An 868 MHz rod aerial on a cargo robot needs a shell against branches and rain that lets its signal out. The aerial is 26 mm across at its thickest and 664 mm long, and stands on the floor of a steel socket with a 34 mm bore, 87 mm deep; two M6 screws in the socket's side press on the shell 46 and 68 mm above that floor, and a push-on cap with a 33.5 mm bore closes the top. Undergrowth can pull the tip sideways with 100 N. We build 300 robots a year.

A metal tube would screen the aerial inside it, so the shell has to be an insulator that is also stiff and strong. Phenolic laminate tube does both and comes ready made.

The neighbours leave room for a wall of about 3.5 mm. Tube of 33.4 mm outside with a 3.4 mm wall slides into the 34 mm socket, takes the 33.5 mm cap, and has a 26.6 mm bore for the aerial.

The worst section is at the socket's rim, 577 mm below the tip: 100 N there makes 58 N m. Over 2,190 mm³ that is 26 MPa.

The tube is sawn to 664 mm, the aerial's own length, so both stand on the socket's floor and end under the cap. The clamping screws bear on the plain wall; a hole there would weaken it near its most loaded place. A coat of paint finishes it.

CAD program (build123d, mm):

```python
"""Mast."""

from functools import cache
from build123d import *

MAST_TOP = 1201
MAST_D = 33.4
MAST_WALL = 3.4
CAP_T = 4
SOCKET_Z = 525
SOCKET_FLOOR = 8
MAST_Z = SOCKET_Z + SOCKET_FLOOR
MAST_L = MAST_TOP - CAP_T - MAST_Z


@cache
def make_mast():
    with BuildPart() as mast:
        with BuildSketch():
            Circle(MAST_D / 2)
            Circle(MAST_D / 2 - MAST_WALL, mode=Mode.SUBTRACT)
        extrude(amount=MAST_L)
    return mast.part


result = make_mast()
```
